The removable half of the clamp that holds an air cylinder by its neck in a welding gun's frame.

- Neck: 40 mm diameter, 50.15 mm long between a 56 mm flange in front and a 54 mm shoulder behind.
- Frame head: 65 mm wide and 50 long, with the other half of the bore. Its joint face stands 0.25 mm back from the neck's axis.
- Four M8 threads in that face, 19 mm deep, at 26.25 mm either side of the axis and 16.5 mm either side of the head's mid-length.
- The frame head alone can take the weld thrust through the neck's flange. This part's main job is to grip, and to keep the cylinder from turning or rocking.
- During a weld, a conductor with up to 15 kA lies about 80 mm in front.
- Spatter falls on it. It comes off whenever the cylinder is serviced, with a hexagon key. 150 a year.

Its job is grip, so the joint must close on the neck and not on the head. I stop the cap 0.25 mm short of the axis, which leaves 0.5 mm between the two halves for the screws to pull on.

Steel would heat beside a 15 kA conductor, so I mill it from free-cutting brass bar, 65 x 50 x 34.75 mm. That leaves 15 mm of metal over the bore.

The screw holes pass 2 mm from the bore, as near as I want them. A round 13.5 mm counterbore there would break through the side by 0.5 mm. I therefore open the seats to the side as slots, 11 mm deep, and the 8 mm heads lie 3 mm below the surface. M8 x 40 screws then get nearly 16 mm of thread in the head. The bore has a 0.5 mm lead-in, and the outer edges are broken by 0.8 mm.

The model, in CadQuery:

```python
"""Cylinder cap.

The neck's axis is the y axis, y = 0 is the rear face of the frame's head, and the cap lies on the -x side.
"""

import cadquery as cq

LEAD, EDGE = 0.5, 0.8  # lead-in chamfer; broken edges of the outer face
LEG_T, GAP = 12.5, 40  # the frame's two legs: thickness of each and room between them, which add up to the head's width
FRAME_T = GAP + 2 * LEG_T
HEAD_L = 50
SPLIT = 0.5  # left open between the head and its cap
CAP_W, CAP_SLOT, CAP_SLOT_DEPTH = 35, 13.5, 11
CAP_SCREWS = [(-HEAD_L / 2 + y, z) for y in (-16.5, 16.5) for z in (-(GAP + LEG_T) / 2, (GAP + LEG_T) / 2)]
CAP_HOLE = 8.5
NECK_D = 40

neck = (
    cq.Workplane("XY")
    .polyline([
        (0, 0),
        (NECK_D / 2 + LEAD, 0),
        (NECK_D / 2, -LEAD),
        (NECK_D / 2, -HEAD_L),
        (0, -HEAD_L),
    ])
    .close()
    .revolve(360, (0, 0, 0), (0, 1, 0))
)

cap = (
    cq.Workplane("XY", origin=(-CAP_W, -HEAD_L, 0))
    .box(CAP_W - SPLIT / 2, HEAD_L, FRAME_T, centered=(False, False, True))
    .faces("<X")
    .edges()
    .chamfer(EDGE)
    .cut(neck)
)

# screw seats, open to the sides, and the screw holes
cap = (
    cap.copyWorkplane(cq.Workplane("YZ", origin=(-CAP_W, 0, 0)))
    .pushPoints([(y, z + (CAP_SLOT / 2 if z > 0 else -CAP_SLOT / 2)) for y, z in CAP_SCREWS])
    .slot2D(2 * CAP_SLOT, CAP_SLOT, 90)
    .cutBlind(CAP_SLOT_DEPTH)
    .copyWorkplane(cq.Workplane("YZ", origin=(-CAP_W, 0, 0)))
    .pushPoints(CAP_SCREWS)
    .circle(CAP_HOLE / 2)
    .cutBlind(CAP_W)
)

result = cap
```
